Users set a lubricator's oil rate by watching drops fall. This part is the pressure-tight window round the drops, upright inside a metal guard. Heights are from the floor of the guard's bore.
- Fit the guard's 19 mm bore, behind openings from about 3 to 29 mm.
- Seal at each end on a 14.5×2.5 mm O-ring. The lower one lies on the floor and is to be squeezed to 2 mm. The upper one is pressed down and outward by a 45° cone on the cap, whose small end, 12.6 mm across, is at 30.3 mm.
- Clear the cap's 12.6 mm plug, which reaches down to 26.8 mm.
- Hold 20 bar inside, at 0 to 80 °C.
- Stay clear in contact with lubricating oil and compressor oil.
- Quantity: 8,000 a year.

A plain clear tube does this job, with the seals on its flat ends. It is turned from extruded PA12 of the clear, amorphous grade, chosen because compressor oils can craze other clear plastics. The ends are faced for the O-rings, and the tube is polished so that the drops show.

With 18.8 mm outside and 13 mm inside, the wall is 2.9 mm. At 20 bar the stress at the bore is 2·(9.4²+6.5²)/(9.4²−6.5²) = 5.7 MPa, which is modest for a plastic that may be warm and loaded for years.

The outside leaves 0.1 mm a side in the guard. That centres the tube and gives the O-rings almost no gap to be pushed into. The bore clears the cap's plug by 0.2 mm a side.

The length is 28 mm. Standing on the lower ring at 2 mm, the tube ends at 30 mm, 0.3 mm short of the cone, so the cap presses the upper ring and not the plastic.

CAD program (build123d, mm):

```python
"""Drip dome. Z = 0 is the tube's lower end, 2 mm above the floor of the guard's bore."""

from build123d import *

GLASS_L = 28
UP = (0, 0, 1)


def facing(at, way):
    """A plane that looks along a way; its x is the product's x, or level and toward y where the way has a share of x."""
    return Plane(at, x_dir=(-way[1] / way[0], 1, 0) if way[0] else (1, 0, 0), z_dir=way)


def turned(profile, mode=Mode.ADD, at=(0, 0, 0), way=UP):
    """Revolves a profile of (radius, height)."""
    axis = facing(at, way)
    with BuildSketch(Plane(at, x_dir=axis.x_dir, z_dir=-axis.y_dir)) as section:
        Polygon(*profile, align=None)
    return revolve(section.sketch, Axis(at, way), mode=mode)


def ring(r0, r1, z0, z1, mode=Mode.ADD):
    return turned([(r0, z0), (r1, z0), (r1, z1), (r0, z1)], mode)


outer = 18.8
inner = 13
length = GLASS_L

with BuildPart() as tube:
    ring(inner / 2, outer / 2, 0, length)

result = tube.part
```
